A 42.3 mm square stepper (0.4 N m, M3 threads 4.5 mm deep on a 31 mm square, 22 mm pilot) has to stand shaft down over a sheet-metal shelf and drive a vertical screw; the screw's own bearings take all thrust. From the screw's axis, the shelf has M4 nuts 7 mm behind and 28 mm to either side; a 19 mm coupling ends 0.9 mm above the shelf, and the motor's 19 mm shaft should enter it by about 12 mm. Leave room on the right for a switch that begins 34.3 mm from the axis, and for a flag on the moving head that rises past the shelf at the top of its travel, 25 mm or more to the right and at least 6.5 mm ahead of the axis. We make 25 a year.

The shaft settles the thickness: 19 mm less 12 in the coupling leaves 7 mm, and the coupling already stands 0.9 mm above the shelf, so 7.94 mm plate is right. It is milled from 6061, because the pilot must be bored true to the screw holes.

The 22.1 mm bore goes right through. It centres the motor above and gives the coupling 1.5 mm all round below.

The motor's four M3 screws come from beneath, countersunk, so that the plate lies flat on the shelf. At 12 mm long they enter the motor by 4.1 mm of its 4.5.

In plan it is a T. The rear is 68 mm wide to reach the M4 screws and stops 0.3 mm short of the switch. The front, from 2 mm ahead of the axis, is only 44 mm wide and passes the flag with 3 mm to spare. Load hardly matters: 0.4 N m over 56 mm is 7 N a screw.

The model, in CadQuery:

```python
"""Z motor plate."""

import cadquery as cq

T8 = 7.94
CLEAR = {2: 2.4, 2.5: 2.9, 3: 3.4, 4: 4.5, 6: 6.6}
SINK = 2.24  # ISO 10642 head, in diameters
SIDES = (-1, 1)  # right, left
AXIS_H = 25
PILOT_D = 22
WEB_X = 224
Z_MOTOR = (42.3, 33, 31)  # NEMA 17: frame, length, hole square
Z_AXIS_X = WEB_X - AXIS_H
MOTOR_PLATE_SCREWS = [(206, side * 28) for side in SIDES]


def symmetric(*corners):
    """An outline from its half at +y."""
    return [*corners, *[(x, -y) for x, y in reversed(corners)]]


frame, _, holes = Z_MOTOR
screws = [(x - Z_AXIS_X, y) for x, y in MOTOR_PLATE_SCREWS]

plate = (
    cq.Workplane("XY")
    .polyline(symmetric((-frame / 2, 22), (-2, 22), (-2, 34), (frame / 2, 34)))
    .close()
    .extrude(T8)
)
plate = plate.edges("|Z").edges("not <X").fillet(4)
plate = plate.edges("|Z").edges("<X").fillet(3)

plate = (
    plate.faces(">Z")
    .workplane(origin=(0, 0, T8))
    .hole(PILOT_D + 0.1)
    .pushPoints(screws)
    .hole(CLEAR[4])
)
plate = (
    plate.faces("<Z")
    .workplane(origin=(0, 0, 0))
    .rarray(holes, holes, 2, 2)
    .cskHole(CLEAR[3], SINK * 3, 90)
)

result = plate
```
